A quadcopter's battery pack needs its upper half. The pack slides into the craft's tail and is drawn out between finger and thumb; the thumb works a latch below. Datum: floor under the rotors' middle, tail toward +y, mm.

- Tray: its rim is at z 13.2, 22.8 wide, from y −15.8 to 40.4, with the tail corners cut at 45° from y 36.9. It is ABS with walls 1.1 thick, and the lid never comes off it.
- In the tray: a cell 20 wide, with its board from y −12.3 to 23.5, top at z 12.7; and a connector, top at z 13.15, in a gap 5.6 wide in the middle of the front wall.
- Craft: the bay's roof is at z 14.5 and ends at y 36.9; behind that there is free space.
- Latch: a springy tongue in the tray's floor, 12 wide, rooted at y 23, top face z 4.7. It must rise 0.9 at y 34.2 to let go, and bending it much further would leave it set.

Expect a few newtons of pull. 200,000 a year, in a tool without side actions.

Three jobs go on one flat plate: close the tray, give the finger a hold, and stop the latch. The plate is ABS, so that it welds to a tray of the same plastic, and 1.1 mm thick, which leaves 0.2 mm under the bay's roof.

Four short tongues reach 1.2 mm down inside the tray's walls and locate the lid for welding. The weld is ultrasonic, and a plate flat on the rim would weld poorly, with nothing to start the melt. So the underside has a pointed ridge 0.3 mm high and 0.35 wide along the middle of the tray's wall. It is left out round the corners and for 6.6 mm over the connector, so that it ends 0.5 mm short of the gap on each side. It melts to a film of about 0.05 mm, which leaves 0.15 of the 0.2 mm under the roof.

For the finger, a lip 14 mm wide and 2.2 mm high stands near the tail edge, nearly 2 mm behind the craft, where nothing limits its height.

A rib 6 mm wide hangs from the underside over the latch, down to z 5.8. It lets the tongue rise about 1.1 mm at y 34.2, just past the 0.9 mm that frees it, and then stops it. Lip and rib both lie along the draw, so a plain mould parted at the underside makes it.

The part in CadQuery (millimetres):

```python
"""Battery lid."""

import math
import cadquery as cq

WALL = 1.0
CASE_WALL = 1.1
DRAFT = 1
RIB_DRAFT = 0.5
BELLY_Z = 2.5
FLOOR_Z = BELLY_Z + WALL
TAIL_Y = 36.9
PLAY = 0.1
PACK_HALF, PACK_FRONT, PACK_TAIL, PACK_Z, TRAY_TOP, PACK_CHAMFER = 11.4, -15.8, TAIL_Y + 3.5, FLOOR_Z + PLAY, 13.2, 0.6
PACK_TOP = TRAY_TOP + CASE_WALL
LATCH_Y = (23, 38.4)
BARB_Y = 34.2
LATCH_SWING = 5.5
PULL_LIP = (14, 2.2)
DIRECTOR, DIRECTOR_GAP = (0.35, 0.3), 6.6  # width and height of the ridge that starts the weld; its break over the connector
UP = cq.Vector(0, 0, 1)


def tan(degrees):
    return math.tan(math.radians(degrees))


def both_sides(half):
    """The whole outline of a half plan."""
    return [*half, *[(-p[0], *p[1:]) for p in reversed(half) if p[0]]]


def drafted(x0, x1, y0, y1, z, height, angle=DRAFT):
    """An oblong drawn up or down by height; it narrows by the angle as it goes."""
    width, depth, narrowing = x1 - x0, y1 - y0, 2 * abs(height) * tan(angle)
    return (
        cq.Workplane("XY", origin=((x0 + x1) / 2, (y0 + y1) / 2, z))
        .rect(width, depth)
        .workplane(offset=height)
        .rect(width - narrowing, depth - narrowing)
        .loft(ruled=True)
    )


def rib(x0, x1, y0, y1, tip, root):
    """A rib of that plan at its tip, which thickens toward its root."""
    return drafted(x0, x1, y0, y1, tip, root - tip, -RIB_DRAFT)


def pack_outline():
    corners = both_sides([(PACK_HALF, PACK_FRONT, TRAY_TOP), (PACK_HALF, TAIL_Y, TRAY_TOP), (PACK_HALF - (PACK_TAIL - TAIL_Y), PACK_TAIL, TRAY_TOP)])
    wire = cq.Wire.makePolygon(corners, close=True)
    return wire.fillet2D(1.4, wire.Vertices())


root, (lip_width, lip_height), lip_y = LATCH_Y[0], PULL_LIP, PACK_TAIL - PACK_CHAMFER - 0.05

# along the middle of the tray's wall, but for its corners
director = cq.Workplane("XY")
for run in cq.Workplane(obj=pack_outline().offset2D(-CASE_WALL / 2)[0]).edges("%LINE").vals():
    start, way = run.startPoint(), run.endPoint() - run.startPoint()
    ridge = (
        cq.Workplane(cq.Plane(origin=start, xDir=way.cross(UP), normal=way))
        .polyline([(-DIRECTOR[0] / 2, 0), (DIRECTOR[0] / 2, 0), (0, DIRECTOR[1])])
        .close()
        .extrude(way.Length)
    )
    director = director.union(ridge)
director = director.cut(rib(-DIRECTOR_GAP / 2, DIRECTOR_GAP / 2, PACK_FRONT, PACK_FRONT + CASE_WALL, TRAY_TOP + 1, TRAY_TOP - 1))

lid = (
    cq.Workplane(obj=pack_outline())
    .toPending()
    .extrude(CASE_WALL)
    .faces(">Z")
    .edges()
    .chamfer(PACK_CHAMFER)
    .union(rib(-lip_width / 2, lip_width / 2, lip_y - WALL, lip_y, PACK_TOP + lip_height, PACK_TOP))  # a lip for the forefinger, outside the hull
    .edges(">Z")
    .fillet(0.3)
)
for y0, y1 in ((PACK_FRONT + CASE_WALL + 0.6, PACK_FRONT + CASE_WALL + 2.4), (28, 34)):  # tongues locate it for the weld
    tongue = drafted(PACK_HALF - 2 * CASE_WALL - PLAY, PACK_HALF - CASE_WALL - PLAY, y0, y1, TRAY_TOP, -1.2)
    lid = lid.union(tongue).union(tongue.mirror("YZ"))
lid = lid.union(rib(-3, 3, BARB_Y - 0.5, BARB_Y + 0.5, PACK_Z + CASE_WALL + (BARB_Y + 0.5 - root) * tan(LATCH_SWING), TRAY_TOP))  # stops the latch before it takes a set
lid = lid.union(director)

result = lid
```
